Each corner of a toy quadcopter needs a bumper that keeps its propeller off flat walls and that the owner can replace with one screwdriver. The datum is the rotor's axis at the top of the gear housing's lid, with x outboard. The propeller sweeps a radius of 67 mm, its blades between 11.6 and 19 mm up. The lid offers a 1.4 mm screw from below at x = 13.2, standing 3.7 mm out, and two slots of 3.85 x 2.4 mm centred at x = 4.9, y = ±8.9, where the lid is 1.45 mm thick with 4 mm free beneath. Neighbouring rotors are 144 mm away, at 135 degrees to x on either side. The craft, up to 110 g, hits walls at 2 m/s, which is 0.22 J. Yearly need: 400,000.

Only the outboard quarter can meet a flat wall first, so the rim spans 89 degrees at a radius of 77.8 mm, about 9 mm outside the blades. It sits 20.2 mm up. Its height falls from 4.5 mm in the middle to 2.6 mm at the ends, which turn inward as small rounded hooks.

Polypropylene bends a long way before it breaks, and moulds in one piece; but as drawn the guard does not keep the blades clear at 0.22 J. Three spokes run low under the blades and rise outside them. They taper from 3.4 to 2.4 mm, thickest at the foot where the bending is greatest. A wall pushes the rim about 17 mm above them, which bends them upward. With a modulus of 1,300 MPa, a smooth wall and an even share, 2.3 N on each spoke moves the rim in by 7.4 mm and lifts the spokes 8.3 mm, into the blades. That takes 3 x 2.3 x 7.4 / 2 = 26 mJ, under an eighth of the need. Before the guard is made, its spokes and foot must become 3.4 mm wide and 7 mm deep, with the added depth going up over the lid. From the lid's edge the spokes must slope down, until their tops are only 1 mm up beneath the blade tips, and turn up beyond a radius of 72 mm. They are then far stiffer than the rim, so a hit on its middle falls almost wholly on one spoke. By the same sum 44 N moves the rim in by 10 mm, of the 12 mm outside the blades, and lifts that spoke about 9 mm beneath the tips, where 14 mm are free. That takes 44 x 10 / 2 = 220 mJ, at some 36 MPa, which is about where polypropylene yields. Whether that guard and its screw's thread take the 0.22 J is to be tested.

Two claws drop through the lid's slots and slide 1.3 mm inboard, so their toes reach about 1.15 mm under the lid and resist tipping. The one screw then enters a 1.1 mm pilot in a 4.2 mm high post and stops the guard from sliding back. It also holds the foot down when a wall pushes the rim inboard, and is then pulled with about twice that push: some 90 N with the deeper spokes when one takes the hit, and up to 150 N if all three share it. A curved foot ties that post to the two above the claws.

The model, in build123d, which still has the slender tapered spokes and shallow foot, without the changes above:

```python
"""Guard. The origin is on the rotor's axis, at the top of the gear housing's lid."""

import math
from build123d import *

DRAFT = 0.6
PILOT_D = 1.1
CLIP_LEAD = 0.3
GUARD_EYE_X = 13.2
GUARD_POST = (5.2, 9.3)
CLAW_X = (1.8, 5.4)
CLAW_Y = (7.8, 10)
CLAW_TOE = 1.6
CLAW_PAD = 1.5
CLAW_DEPTH = CLAW_PAD + CLAW_TOE
RIM_R, RIM_Z, RIM_SPAN = 77.8, 20.2, 89.2
RIM_MIDDLE, RIM_END = (2.7, 4.5), (2.4, 2.6)  # width, height
HOOK_TIP, HOOK_D = (51.8, 54), 2.9
FOOT_Z, FOOT_SECTION, POST_D, POST_HEIGHT, POST_ROUND = 2, (3.2, 3.7), 4.3, 4.2, 1.1
SPOKE_PATH, KNEE_R = [(12, FOOT_Z), (68.5, 3.8), (76.3, RIM_Z + 0.1)], 14  # radius, height
SPOKE_D = (3.4, 2.8, 2.4)  # root, knee, top
SPOKE_FAN, SPOKE_SHIFT = 31.8, 2
ON_BASE = (Align.CENTER, Align.CENTER, Align.MIN)


def tan(degrees):
    return math.tan(math.radians(degrees))


def post(d, z0, z1, at=(0, 0), draft=DRAFT):
    """A round boss, or the pin that cores a hole: d across at its tip z1, and widening toward its root z0."""
    plane = Plane((*at, z0), z_dir=(0, 0, z1 - z0))
    if not draft:
        return Solid.make_cylinder(d / 2, abs(z1 - z0), plane)
    return Solid.make_cone(d / 2 + abs(z1 - z0) * tan(draft), d / 2, abs(z1 - z0), plane)


def bar(points, plane, half):
    """A section in that plane, drawn out by half to each side."""
    with BuildPart() as part:
        with BuildSketch(plane):
            Polygon(*points, align=None)
        extrude(amount=half, both=True)
    return part.part


def opening(xs, ys, z0, z1, corner=0.4):
    """An upright block with round corners between these x and these y."""
    with BuildPart() as part:
        with BuildSketch(Plane((sum(xs) / 2, sum(ys) / 2, z0))):
            RectangleRounded(abs(xs[1] - xs[0]), abs(ys[1] - ys[0]), corner)
        extrude(amount=z1 - z0)
    return part.part


def left_and_right(*shapes):
    return [*shapes, *(shape.mirror(Plane.XZ) for shape in shapes)]


def pair(x, y):
    return [(x, y), (x, -y)]


def lead_in(d, z, way, at=(0, 0), size=0.3):
    """The chamfer at the mouth z of a bore that runs up (way 1) or down (-1) from it."""
    return Solid.make_cone(d / 2 + size, d / 2, size, Plane((*at, z), z_dir=(0, 0, way)))


def spoke_line():
    """A spoke's centre line: straight, knee and riser."""
    with BuildLine(Plane.XZ) as line:
        FilletPolyline(*SPOKE_PATH, radius=KNEE_R)
    return line.edges().sort_by(Axis.X)


def claw():
    """A shank that carries the post's side on down, and a toe that points inboard."""
    (tip, heel), lead = CLAW_X, CLIP_LEAD
    with BuildPart() as part:
        add(opening(CLAW_X, CLAW_Y, -CLAW_PAD, 0))
        add(post(POST_D, 0, -CLAW_PAD, GUARD_POST, 0), mode=Mode.INTERSECT)
        add(bar([(tip + 2 * lead, -CLAW_PAD), (heel, -CLAW_PAD), (heel, lead - CLAW_DEPTH), (heel - lead, -CLAW_DEPTH), (tip + lead, -CLAW_DEPTH),
                 (tip, lead - CLAW_DEPTH), (tip, -CLAW_PAD - lead)], Plane.XZ.offset(-GUARD_POST[1]), POST_D) & opening(CLAW_X, CLAW_Y, -CLAW_DEPTH, 0))
    return part.part


def guard_pilot():
    return post(PILOT_D, 0, POST_HEIGHT, (GUARD_EYE_X, 0), 0) + lead_in(PILOT_D, POST_HEIGHT, -1, (GUARD_EYE_X, 0), 0.45)


straight, knee, riser = spoke_line()
with BuildPart() as stud:
    Cylinder(POST_D / 2, POST_HEIGHT, align=ON_BASE)
    fillet(stud.edges().group_by(Axis.Z)[-1], POST_ROUND)
with BuildPart() as spoke:
    for edge, sizes in ((straight, SPOKE_D[:2]), (riser, SPOKE_D[1:])):
        start, end = (Vector(v) for v in edge.vertices().sort_by(Axis.X))
        add(Solid.make_cone(sizes[0] / 2, sizes[1] / 2, edge.length, Plane(start, x_dir=(0, 1, 0), z_dir=end - start)))
    with BuildSketch(Plane(knee @ 0, x_dir=(0, 1, 0), z_dir=knee % 0)):
        Circle(SPOKE_D[1] / 2)
    sweep(path=knee)
    with Locations(end):
        Sphere(SPOKE_D[2] / 2 + 0.25, rotation=(0, 0, 180))
with BuildPart() as part:
    for k in range(-9, 10, 2):
        width, height = (a + (b - a) * (k / 9) ** 2 for a, b in zip(RIM_MIDDLE, RIM_END))
        with BuildSketch(Plane.XZ.rotated((0, 0, k * RIM_SPAN / 18))):
            with Locations((RIM_R, RIM_Z)):
                RectangleRounded(width, height, 0.46 * width)
    loft()
    for side in (1, -1):
        elbow = Vector(RIM_R, 0, RIM_Z).rotate(Axis.Z, side * RIM_SPAN / 2)
        tip = Vector(HOOK_TIP[0], side * HOOK_TIP[1], RIM_Z)
        add(Solid.make_cylinder(HOOK_D / 2 - 0.15, (tip - elbow).length, Plane(elbow, z_dir=tip - elbow)))
        with Locations(elbow, tip):
            Sphere(HOOK_D / 2)
    with BuildLine(Plane.XY.offset(FOOT_Z)) as arc:
        ThreePointArc(pair(*GUARD_POST)[0], (GUARD_EYE_X, 0), pair(*GUARD_POST)[1])
    with BuildSketch(Plane(arc.line @ 0, x_dir=(0, 0, 1), z_dir=arc.line % 0)):
        Ellipse(FOOT_SECTION[1] / 2, FOOT_SECTION[0] / 2)
    sweep(path=arc.line)
    add([Pos(at) * stud.part for at in ((GUARD_EYE_X, 0), *pair(*GUARD_POST))])
    add([Rot(0, 0, side * SPOKE_FAN) * Pos(0, side * SPOKE_SHIFT) * spoke.part for side in (-1, 0, 1)])
    add(left_and_right(claw()))
    add(guard_pilot(), mode=Mode.SUBTRACT)

result = part.part
```
